- Fan housing of a robot vacuum: leads the air to the side vents and holds the motor.
- Datum: fan axis, floor z = 0.
- Impeller: Ø54, z 25.5 to 35.4, anticlockwise from above. Its back is dished to z 30.2 within radius 14, and a Ø5 hub rises there to z 31.8.
- Motor above, upright: Ø23.8 × 27, front face z 34.2, Ø6.1 nose 1.6 long, M2 holes at x = ±7.5.
- Floor plate: top z 24.5, with Ø2 pegs 2 high at (-8, 36.5) and (8, -34).
- Base posts under the plate at (34, 25), (-35, 28), (34, -22), (-43, -28), for 2.6 × 10 screws from above.
- Vents toward -y: radius 113, x ±26, z 25 to 41.
- Cover ribs pass over those posts at z 53. A 100 N hand on the cover must bypass the motor.
- 100,000 a year; dusty air.

Two jobs meet here: guiding air and carrying a hand. One ABS moulding with walls of about 1.6 mm, thinner only toward the tops of the pillars and the cup, does both.

The volute starts about 2 mm from the impeller and opens to about 11 mm as the air gathers. It runs into a duct 12 mm high that ends at y = -90, about 42 mm wide, facing the vents.

The motor sits in a cup whose 1.6 mm floor dips into the impeller's dish. This saves height and still leaves 2.4 mm over the dished plate and 0.8 mm over the hub. The cup's wall rises to z 44 and steadies the motor, which two M2 screws hold from below. Their heads, 1.6 mm high, hang over the dished plate and clear it by 0.8 mm.

Over each base post stands a pillar of 8.4 mm, up to z 52.7. That is 0.3 mm under the cover's ribs, so a leaning hand closes the gap and then loads the posts, not the motor. The pillars are hollow and let the screwdriver down to the flange; draft thins their wall from 1.7 mm at the foot to 1.1 mm at the top. Core and cavity form everything without slides.

CAD program (CadQuery, mm):

```python
"""Scroll housing."""

from math import atan2, cos, degrees, hypot, radians, sin, sqrt, tan
import cadquery as cq

WALL = 2
THIN = 1.6  # wall of the inner mouldings
DRAFT = 0.6
LEAD = 0.3  # lead-in of bores and spigots
CLEAR_D = 2.9
BOSS_D = 5.5
WELL_D = 5.8
TOP_RIB_Z = 53
RIB_GAP = 0.3  # the ribs stand off, so that the seam closes first
ROOF_UNDER_Z = 21
ROOF_Z = ROOF_UNDER_Z + WALL
PIN_D = 2
MOTOR_NOSE_D = 6.1
MOTOR_NOSE = 1.6
PLATE_T = 1.5
SCROLL_Z = ROOF_Z + PLATE_T
SCROLL_TOP_Z, PILLAR_D = 36.5, 8.4
SPIRAL_NEAR_R, SPIRAL_NEAR_Y, SPIRAL_FAR_R, TONGUE_ANGLE = 31, 2, 38, 240
DUCT_END_Y, DUCT_LEFT_X, DUCT_RIGHT_X, DUCT_CORE_RUN = -90, -24, 18, 2
SCROLL_SCREWS, SCROLL_PEGS = ((34, 25), (-35, 28), (34, -22), (-43, -28)), ((-8, 36.5), (8, -34))
FAN_MOTOR_D = 23.8
FAN_MOTOR_Z = 34.2
FAN_SCREW_X = 7.5
FAN_COLLAR_Z = 44


def polar(r, angle):
    return r * cos(radians(angle)), r * sin(radians(angle))


def lean(height, angle=DRAFT):
    return abs(height) * tan(radians(angle))


def turned(points):
    """A solid of revolution about z from (radius, height) corners."""
    return cq.Workplane("XZ").polyline(points).close().revolve(360, (0, 0, 0), (0, 1, 0))


def post(d, root, tip):
    """A drafted round post, d across at its tip."""
    return turned([(0, root), (d / 2 + lean(tip - root), root), (d / 2, tip), (0, tip)])


def bore(d, mouth, end, lead=LEAD):
    """A cored hole with a lead-in at its mouth."""
    way = 1 if end > mouth else -1
    return turned([(0, mouth), (d / 2 + lead, mouth), (d / 2, mouth + way * lead), (d / 2, end), (0, end)])


def rod(d, low, high):
    return turned([(0, low), (d / 2, low), (d / 2, high), (0, high)])


def link(start, end, width):
    """The plan of a round-ended lug from start to end."""
    dx, dy = end[0] - start[0], end[1] - start[1]
    return (
        cq.Workplane(origin=(0, 0, SCROLL_Z))
        .pushPoints([((start[0] + end[0]) / 2, (start[1] + end[1]) / 2)])
        .slot2D(hypot(dx, dy) + width, width, degrees(atan2(dy, dx)))
    )


def scroll_plan(grow, end):
    """The volute and its outlet duct, grown from their inner face; the duct ends at y = end."""
    near, far = SPIRAL_NEAR_R + grow, SPIRAL_FAR_R + grow
    far_y = SPIRAL_NEAR_Y + SPIRAL_NEAR_R - SPIRAL_FAR_R
    centre = cq.Vector(0, SPIRAL_NEAR_Y)
    tongue = centre + cq.Vector(*polar(SPIRAL_NEAR_R, TONGUE_ANGLE))
    right = (cq.Vector(DUCT_RIGHT_X, DUCT_END_Y) - tongue).normalized()
    outward = cq.Vector(-right.y, right.x)
    right_start = tongue + outward * grow
    slant = degrees(atan2(SPIRAL_FAR_R + DUCT_LEFT_X, far_y - DUCT_END_Y))
    left = cq.Vector(*polar(1, 270 + slant))
    left_start = cq.Vector(0, far_y) + cq.Vector(*polar(far, 180 + slant))

    def reach(start, way):
        return start + way * ((end - start.y) / way.y)

    # the tongue's fillet touches the duct's right side and the near circle
    r = 1 if grow else 1.5
    offset = right_start + outward * r - centre
    along = offset.dot(right)
    run = sqrt((near + r) ** 2 - offset.dot(offset) + along**2) - along
    fillet_centre = centre + offset + right * run
    on_duct = fillet_centre - outward * r
    on_circle = centre + (fillet_centre - centre) * (near / (near + r))

    left_end, right_end = reach(left_start, left), reach(right_start, right)
    top = (0, far_y + far)
    return (
        cq.Workplane(origin=(0, 0, SCROLL_Z))
        .moveTo(*top)
        .threePointArc((-far, far_y), (left_start.x, left_start.y))
        .lineTo(left_end.x, left_end.y)
        .lineTo(right_end.x, right_end.y)
        .lineTo(on_duct.x, on_duct.y)
        .tangentArcPoint((on_circle.x, on_circle.y), relative=False)
        .threePointArc((near, SPIRAL_NEAR_Y), top)
        .close()
    )


def scroll_flange():
    flange = scroll_plan(THIN + 0.3, DUCT_END_Y).extrude(WALL)
    for spots, width in ((SCROLL_SCREWS, PILLAR_D + 1), (SCROLL_PEGS, BOSS_D)):
        for x, y in spots:
            flange = flange.union(link((0.6 * x, 0.6 * y), (x, y), width).extrude(WALL))
    return flange


seat, cup = FAN_MOTOR_Z - MOTOR_NOSE, FAN_MOTOR_D / 2 + 0.15
scroll = (
    scroll_plan(THIN + 0.15, DUCT_END_Y)
    .extrude(SCROLL_TOP_Z + THIN - SCROLL_Z, taper=DRAFT)
    .union(scroll_flange())
    .cut(scroll_plan(0, DUCT_END_Y - DUCT_CORE_RUN).extrude(SCROLL_TOP_Z - SCROLL_Z, taper=DRAFT))
    .union(post(2 * (cup + THIN), SCROLL_TOP_Z, seat))  # cup for the motor
    .union(post(2 * (cup + THIN), SCROLL_TOP_Z, FAN_COLLAR_Z))
    .cut(turned([(0, FAN_MOTOR_Z), (cup, FAN_MOTOR_Z), (cup + 0.1, FAN_COLLAR_Z - 0.5), (cup + 0.6, FAN_COLLAR_Z), (0, FAN_COLLAR_Z)]))
    .cut(bore(MOTOR_NOSE_D + 0.2, FAN_MOTOR_Z, seat))
)
for x in (FAN_SCREW_X, -FAN_SCREW_X):
    scroll = scroll.cut(rod(2.3, seat, FAN_MOTOR_Z).translate((x, 0, 0)))
for x, y in SCROLL_SCREWS:  # hollow pillars take a load on the shell past the motor, to the base's posts
    scroll = (
        scroll.union(post(PILLAR_D, SCROLL_Z + WALL, TOP_RIB_Z - RIB_GAP).translate((x, y, 0)))
        .cut(post(WELL_D - 0.2, TOP_RIB_Z - RIB_GAP, SCROLL_Z + WALL).translate((x, y, 0)))
        .cut(rod(CLEAR_D, SCROLL_Z, SCROLL_Z + WALL).translate((x, y, 0)))
    )
for x, y in SCROLL_PEGS:
    scroll = scroll.cut(bore(PIN_D + 0.2, SCROLL_Z, SCROLL_Z + WALL).translate((x, y, 0)))

result = scroll
```
